This part holds the handlebar and front lamp of a classroom bicycle robot above its deck. Heights are from the deck's top face: the deck is 4 mm thick and 25 mm wide here, the handlebar is a 4 mm plate with its underside at 40 mm, and each has a mortise for a tab 8 mm wide and 4 mm thick on the centreline. A 3 mm lamp with a 3.8 mm flange faces forward at 28.4 mm. When the robot falls, the bar may take 5 N fore or aft; 200 are needed a year.

A fall bends the post about its thin direction, so I check that first. With 5 N at the middle of the bar, 42 mm above the deck, the moment is 210 N mm. The 8 x 4 mm tab alone would see 210/(8 × 4²/6) = 10 MPa, which plywood can bear, and the shoulders beside it take a share.

The post is therefore one laser-cut piece of 4 mm plywood. Its foot spreads to 22 mm, inside the deck's width, so it stands square and has a long glue line. The shaft narrows to 8.6 mm, and the head widens to 15 mm under the bar.

The lamp's flange sits in a 3.9 mm hole. That leaves 4.7 mm of wood across the shaft, where the moment is only 5 × 13.6 = 68 N mm, or about 5 MPa. Both tabs have 0.5 mm lead-ins and pass right through their neighbours.

The model, in FreeCAD:

```python
"""Post, lying: x runs up it, and the deck's top face is at x = 80."""

import FreeCAD as App
import Part
from FreeCAD import Vector

PLY = 4  # set to the measured sheet: the tabs' length follows it
PLAY = 0.1  # on the diameter of the lamp's hole
LEAD_IN = 0.5  # on the ends of the tabs
DECK_TOP = 80
DECK_LOW = DECK_TOP - PLY
POST_TOP = 120
POST_TAB = 8
LAMP_W, LAMP_FLANGE_D = 108.4, 3.8


def both_sides(corners):
    """The corners of one half, followed by their mirror images about y = 0."""
    return corners + [(x, -y) for x, y in reversed(corners)]


# lying: x up the post
corners = both_sides([(DECK_LOW, -POST_TAB / 2 + LEAD_IN), (DECK_LOW + LEAD_IN, -POST_TAB / 2),
                      (DECK_TOP, -POST_TAB / 2), (DECK_TOP, -11), (82.7, -11), (89, -4.3), (114.5, -4.3), (POST_TOP, -7.5),
                      (POST_TOP, -POST_TAB / 2),
                      (POST_TOP + PLY - LEAD_IN, -POST_TAB / 2), (POST_TOP + PLY, -POST_TAB / 2 + LEAD_IN)])
outline = Part.makePolygon([Vector(x, y, 0) for x, y in corners + corners[:1]])
post = Part.Face(outline).extrude(Vector(0, 0, PLY))
lamp_hole = Part.makeCylinder((LAMP_FLANGE_D + PLAY) / 2, PLY + 2, Vector(LAMP_W, 0, -1))

result = post.cut(lamp_hole)
Part.show(result)
```
